- Lower half of a servo motor's terminal box. Datum: middle of its underside; x right, y rearward, z up.
- Below: motor pad at z = −0.8, about 34 mm wide, from y = −29 to 23, under a squeezed gasket. Beside it, ahead of y = −14, the motor lies some 8 mm lower. M3 threads at (±12.2, −19) and (±12.2, 15.5); M4 earth thread at (−11, 8).
- The pad has windows 18 x 10 mm, corners R3: across at (0, −17), lengthwise at (6.5, 3.5). Leads and a plug rise through them, in silicone grommets with a 0.8 mm wall that line the base.
- Terminal block 23 x 16 mm at (−10.3, −4.5), underside z = 7, two M2.5 screws 8 mm apart.
- Circuit board, underside z = 7, M2.5 screws at (18.5, −5) and (18.5, 14).
- Lid: 54 mm square, joint at z = 9.6, M3 screws at (±23, ±23), gasket 1 mm closed to 0.8. Its underside has a seat 5.3 mm across and 1.3 mm deep round each screw.
- An outside bonding strap with a 6 mm lug, on the left.
- Earth current must pass from motor to lid.
- Width at most 60 mm. IP65; 8,000 a year.

Seats at several heights, a sealed rim and an earth path suit one A380 die casting, milled where it mates. It is painted with the cut faces masked, so earth passes through bare metal.

- Five feet stand 0.8 mm below the underside. They stop the gasket's squeeze and touch the pad round each screw.
- Sleeves reach 1.6 mm into the motor's windows with 0.19 mm of play a side at the mouth and locate the base.
- The room is eight-sided, 45.6 mm across its flats, leaving solid corners for the lid's screws.
- A rebate 0.8 mm deep takes the lid's gasket. The corners beside it are the metal stop and the earth contact.
- Two pegs, 5 mm across and 1 mm high, round opposite screws centre the lid.
- The terminal block lies on two ribs, the board on two posts tied to the wall, all milled to z = 7.
- On the left, a lug hangs under the overhang, with a 7 mm spot face and an M2.5 thread for the strap.

The part in CadQuery (millimetres):

```python
"""Box base. Every cut face is masked from the paint: the feet earth the base on the motor, and the rim earths the lid."""

import math
import cadquery as cq

STOCK, CAST_R = 0.5, 0.8  # on the cut faces, and in the inside corners, of die castings
EDGE = 0.3
TAP_PAST = 0.8  # thread beyond the tip of an M3 screw, and drilled hole beyond the thread
M3_CLEAR, M4_CLEAR = 3.4, 4.5
GASKET_GAP = 0.8
RIB_W = 2
BOX = 54
BOX_R = 2
BASE_H, BASE_PARTING, BASE_STEP, BOX_DRAFT = 9.6, 4.7, 0.3, 1.5
BASE_FLOOR = 2
ROOM, ROOM_CORNER = 45.6, 52.2  # across the flats, and across the cut corners
BOX_GASKET_W = 3
LID_FLANGE_T = 4.5
LID_SCREW_AT, LID_SCREW_L = 23, 10
LID_PLACES = [(sx * LID_SCREW_AT, sy * LID_SCREW_AT) for sx in (-1, 1) for sy in (-1, 1)]
BASE_PLACES = [(x, y) for x in (-12.2, 12.2) for y in (-19, 15.5)]
BASE_FOOT_D = 5.8
BASE_SEAT_D = 6
BASE_SEAT_Z = BASE_FLOOR - EDGE
PE_AT, PE_FOOT_D, PE_SEAT_D, PE_SEAT_Z = (-11, 8), 7, 8, 3  # the cable's earth lug lies on this seat, and its screw goes into the motor itself
FEET = [*[(place, BASE_FOOT_D) for place in BASE_PLACES], (PE_AT, PE_FOOT_D)]
PEG_D = 5
PEG_H = 1
WINDOW_W, WINDOW_L, WINDOW_R = 18, 10, 3  # with its grommet each passes the resolver's plug
STATOR_WINDOW, RESOLVER_WINDOW = (0, -17), (6.5, 3.5)  # the first lies across the box, the second along it
SLEEVE_WALL, SLEEVE_H, SLEEVE_PLAY = 1.2, 2.4, 0.15  # round the base's windows, they locate it
BOND_Y, BOND_Z, BOND_LUG_D, BOND_LUG_L, BOND_SCREW_L = -18.5, 0.5, 6, 5, 4
BOND_FACE = BOX / 2 - 0.7  # the small screw on the left takes a bonding strap to the machine
BOND_SEAT_D = BOND_LUG_D + 1  # the spot face takes the lug's whole end, so that the strap lies flat
BLOCK_AT, BLOCK_Z, BLOCK_PITCH = (-10.3, -4.5), 7, 8
BLOCK_W = 16
BLOCK_BODY_H = 8
BLOCK_SCREW_L = 12
BLOCK_PLACES = [(BLOCK_AT[0] + side * BLOCK_PITCH / 2, BLOCK_AT[1]) for side in (-1, 1)]
RIB_L = BLOCK_W - 2
BOARD_T = 1.6
BOARD_Z = BLOCK_Z
BOARD_PLACES = [(18.5, -5), (18.5, 14)]
BOARD_SCREW_L = 6
POST_D = 5.5


def tan(degrees):
    return math.tan(math.radians(degrees))


def level(z):
    return cq.Workplane("XY", origin=(0, 0, z))


def tapped(size, pitch, thread, drilled, point=140):
    """The room of a blind tapped hole whose mouth is at the origin and which runs toward -z."""
    core = (size - pitch) / 2
    return (
        cq.Workplane("XZ")
        .polyline([(0, 1), (size / 2, 1), (size / 2, -thread), (core, -thread), (core, -drilled), (0, -drilled - core * tan(90 - point / 2))])
        .close()
        .revolve(360, (0, 0, 0), (0, 1, 0))
    )


def screw_holes(places, clear, seat_d, seat_z):
    """The room of screws through the feet, and of their heads above the seats."""
    holes = level(-GASKET_GAP).pushPoints(places).circle(clear / 2).extrude(seat_z + GASKET_GAP)
    return holes.union(level(seat_z).pushPoints(places).circle(seat_d / 2).extrude(BASE_FLOOR))


def post(size, top):
    """A round post on the floor, with a rounded root."""
    root, foot = size / 2 + (top - BASE_FLOOR) * tan(2.5), size / 2 + 0.9
    half = (
        cq.Sketch()
        .polygon([(0, top), (size / 2, top), (root, BASE_FLOOR), (foot, BASE_FLOOR), (foot, BASE_FLOOR / 2), (0, BASE_FLOOR / 2), (0, top)])
        .vertices(">>X[-2]")
        .fillet(0.6)
    )
    return cq.Workplane("XZ").placeSketch(half).revolve(360, (0, 0, 0), (0, 1, 0))


def rounded(width, length, radius):
    return cq.Sketch().rect(width, length).vertices().fillet(radius)


def octagon(flats, corners, radius):
    a = flats / 2
    b = corners / math.sqrt(2) - a
    points = [(a, b), (b, a), (-b, a), (-a, b), (-a, -b), (-b, -a), (b, -a), (a, -b), (a, b)]
    return cq.Sketch().polygon(points).vertices().fillet(radius)


def windows(inset=0.0):
    width, length = WINDOW_W - 2 * inset, WINDOW_L - 2 * inset
    return (
        cq.Sketch()
        .push([STATOR_WINDOW])
        .rect(width, length)
        .reset()
        .push([RESOLVER_WINDOW])
        .rect(length, width)
        .reset()
        .vertices()
        .fillet(WINDOW_R - inset)
    )


LID_GRIP = LID_SCREW_L - LID_FLANGE_T
BOARD_GRIP = BOARD_SCREW_L - BOARD_T
BLOCK_GRIP = BLOCK_SCREW_L - BLOCK_BODY_H
PEG_PLACES = [LID_PLACES[0], LID_PLACES[-1]]
REBATE = (ROOM + 2 * BOX_GASKET_W + 0.6, ROOM_CORNER + 2 * BOX_GASKET_W + 0.6, 6.3)  # for the lid gasket, with room for it to bulge


def box_base_casting():
    """The die casting, with stock on rim, feet, posts and the earth seat. The die parts at the step."""
    upper = level(BASE_PARTING).placeSketch(rounded(BOX, BOX, BOX_R)).extrude(BASE_H + STOCK - BASE_PARTING, taper=BOX_DRAFT)
    lower = (
        level(BASE_PARTING)
        .placeSketch(rounded(BOX - 2 * BASE_STEP, BOX - 2 * BASE_STEP, BOX_R))
        .extrude(-BASE_PARTING, taper=BOX_DRAFT)
    )
    room = (
        level(BASE_H + STOCK)
        .placeSketch(octagon(ROOM, ROOM_CORNER, 3))
        .extrude(BASE_FLOOR - BASE_H - STOCK, taper=3)
        .faces("<Z")
        .edges()
        .fillet(CAST_R)
    )
    casting = upper.union(lower).cut(room)
    for places, top, size in ((BOARD_PLACES + BLOCK_PLACES, BOARD_Z + EDGE, POST_D), ([PE_AT], PE_SEAT_Z + STOCK, PE_SEAT_D)):
        for x, y in places:
            casting = casting.union(post(size, top).translate((x, y, 0)))
    webs = (  # a web ties each of the board's posts to the wall
        level(BASE_FLOOR / 2)
        .pushPoints(BOARD_PLACES)
        .rect(POST_D, POST_D - 1, centered=(False, True))
        .extrude(BOARD_Z - EDGE - BASE_FLOOR / 2, taper=3)
    )
    ribs = (  # the terminal block lies on two ribs
        level(BLOCK_Z + EDGE)
        .pushPoints(BLOCK_PLACES)
        .slot2D(RIB_L, RIB_W, 90)
        .extrude(BASE_FLOOR / 2 - BLOCK_Z - EDGE, taper=-3)
    )
    lug = (  # for the bonding screw, under the left overhang
        cq.Workplane("XY", origin=(BASE_STEP / 2 + BOND_LUG_L / 2 - BOX / 2, BOND_Y, BASE_PARTING))
        .rect(BOND_LUG_L, BOND_LUG_D + 0.4)
        .extrude(BOND_Z - BOND_LUG_D / 2 - BASE_PARTING, taper=BOX_DRAFT)
        .faces("<Z")
        .edges("|X")
        .fillet(BOND_LUG_D / 2 - 0.5)
    )
    sleeves = cq.Workplane("XY").placeSketch(windows(SLEEVE_PLAY)).extrude(-SLEEVE_H, taper=3)
    casting = (
        casting.union(webs)
        .union(ribs)
        .union(lug)
        .union(sleeves)
        .edges(cq.selectors.BoxSelector((-20, -24, -0.1), (20, 24, 0.1)))  # round the sleeves, on the underside
        .fillet(0.5)
    )
    casting = casting.cut(
        cq.Workplane("XY").placeSketch(windows(SLEEVE_PLAY + SLEEVE_WALL)).extrude(SLEEVE_H, both=True, taper=-3)
    )
    for place, size in FEET:
        casting = casting.union(
            cq.Workplane("XY").pushPoints([place]).circle(size / 2).extrude(-GASKET_GAP - STOCK, taper=10)
        )
    pegs = level(BASE_H + STOCK).pushPoints(PEG_PLACES).circle(PEG_D / 2 + STOCK).extrude(PEG_H - STOCK, taper=10)
    # the holes for the lid screws are cored
    cores = level(BASE_H + PEG_H).pushPoints(LID_PLACES).circle(1.15).extrude(-PEG_H - LID_GRIP, taper=2)
    return casting.union(pegs).cut(cores)


base = box_base_casting()

# rim
base = base.cut(level(BASE_H).rect(2 * BOX, 2 * BOX).pushPoints(PEG_PLACES).circle(PEG_D / 2).extrude(PEG_H))
base = base.cut(level(BASE_H).placeSketch(octagon(*REBATE)).extrude(-GASKET_GAP))

for place, size in FEET:
    base = base.cut(level(-GASKET_GAP).pushPoints([place]).circle(size / 2).extrude(-STOCK))

# tops of posts and ribs
base = base.cut(level(BOARD_Z).pushPoints(BOARD_PLACES).circle(BASE_SEAT_D / 2).extrude(1))
base = base.cut(level(BOARD_Z).pushPoints(BLOCK_PLACES).slot2D(RIB_L + BASE_SEAT_D, BASE_SEAT_D, 90).extrude(1))
for places, grip in ((BOARD_PLACES, BOARD_GRIP), (BLOCK_PLACES, BLOCK_GRIP)):
    for x, y in places:
        base = base.cut(tapped(2.5, 0.45, grip + 0.7, grip + 1.4).translate((x, y, BOARD_Z)))

base = base.cut(screw_holes([PE_AT], M4_CLEAR, PE_SEAT_D + 2, PE_SEAT_Z))
for x, y in LID_PLACES:
    base = base.cut(tapped(3, 0.5, LID_GRIP + TAP_PAST, LID_GRIP + 2 * TAP_PAST).translate((x, y, BASE_H)))
base = base.cut(screw_holes(BASE_PLACES, M3_CLEAR, BASE_SEAT_D, BASE_SEAT_Z))

bond_at = (-BOND_FACE, BOND_Y, BOND_Z)
base = base.cut(cq.Workplane("YZ", origin=bond_at).circle(BOND_SEAT_D / 2).extrude(-1))
base = base.cut(
    tapped(2.5, 0.45, BOND_SCREW_L + 0.7, BOND_SCREW_L + 1.4).rotate((0, 0, 0), (0, 1, 0), -90).translate(bond_at)
)

result = base
```
